A small brushed motor turns at 13,000 rpm on this shaft. Positions are in mm from its rear end.

- Two oiled bronze bushes of 1.04 mm bore, at 0.2 to 1.4 and 14.75 to 16.35.
- Commutator, 1.00 mm bore, from 1.7 to 5.95.
- Steel core, 1.05 mm bore, from 6.55 to 12.5. It is pushed on from the front and must not slip.
- Collar, 0.99 mm bore, from 13.6 to 14.45.
- Pinion, 0.99 mm bore, from 16.55 to the front end at 17.5, flush with it.
- Collar and pinion hold by their press fit alone.
- Torque 1.4 mN m at standstill; the pinion's teeth then push sideways with 1.7 N.
- 200,000 a year.

Apart from the core's seat, one diameter serves everything: 1.01 mm. It runs with 0.03 mm of play in the bushes and is 0.02 mm tight in pinion and collar. The shaft can therefore be made from wire, in stainless steel 420, which hardens to a good running surface.

The core's bore is larger, so that it can pass over the front journal without scoring it. To grip there, a straight knurl is raised from 6.55 to 12.5 mm, with crests at 1.1 mm, 0.05 mm over the bore. A 0.04 mm chamfer at its front end leads the core on. No second diameter has to be turned.

Strength isn't critical. The pinion overhangs the front bush's middle by about 1.5 mm, so 1.7 N bends the shaft with 2.5 N mm, or some 25 MPa. Both ends have 0.05 mm chamfers for the parts pressed on.

The model, in FreeCAD:

```python
"""Rotor shaft."""

import FreeCAD as App
import Part
from FreeCAD import Vector

rotor_press = 0.01
end_play = 0.1
plate_t = 0.7
box_l, rear_bay = 9, 2.55
middle_x = plate_t + rear_bay
front_x = box_l - plate_t
lead_in = 0.1
rotor_hole = 1
rotor_shaft_d = rotor_hole + rotor_press
wheel_x = [0.9, 2.15, 4.15, 5.3, 6.4]
wheel_w = [0.7, 0.7, 0.8, 0.85, 1.6]
thrust_l = 0.1
gear_end = [1.85, middle_x - end_play, 5.5, wheel_x[4] - thrust_l, front_x - end_play, wheel_x[4] + wheel_w[4]]
lamination_t, laminations, stack_x = 0.35, 17, -3.15
stack_l = laminations * lamination_t
knurl_d = 1.1
knurl_lead = 0.04
rotor_l = 17.5
rotor_x = gear_end[0] - rotor_l


def circles(part, d, z):
    """The round edges of that diameter at that height."""
    return [e for e in part.Edges if isinstance(e.Curve, Part.Circle)
            and abs(e.Curve.Radius - d / 2) < 1e-4 and abs(e.Curve.Center.z - z) < 1e-4]


def pin(d, length):
    part = Part.makeCylinder(d / 2, length)
    return part.makeChamfer(lead_in / 2, circles(part, d, 0) + circles(part, d, length))


knurl_z = stack_x - stack_l - rotor_x

# The stack's seat has a straight knurl; it is drawn as a plain round over the crests
knurl = Part.makeCylinder(knurl_d / 2, stack_l, Vector(0, 0, knurl_z))
knurl = knurl.makeChamfer(knurl_lead, circles(knurl, knurl_d, knurl_z + stack_l))

result = pin(rotor_shaft_d, rotor_l).fuse(knurl).removeSplitter()
Part.show(result)
```
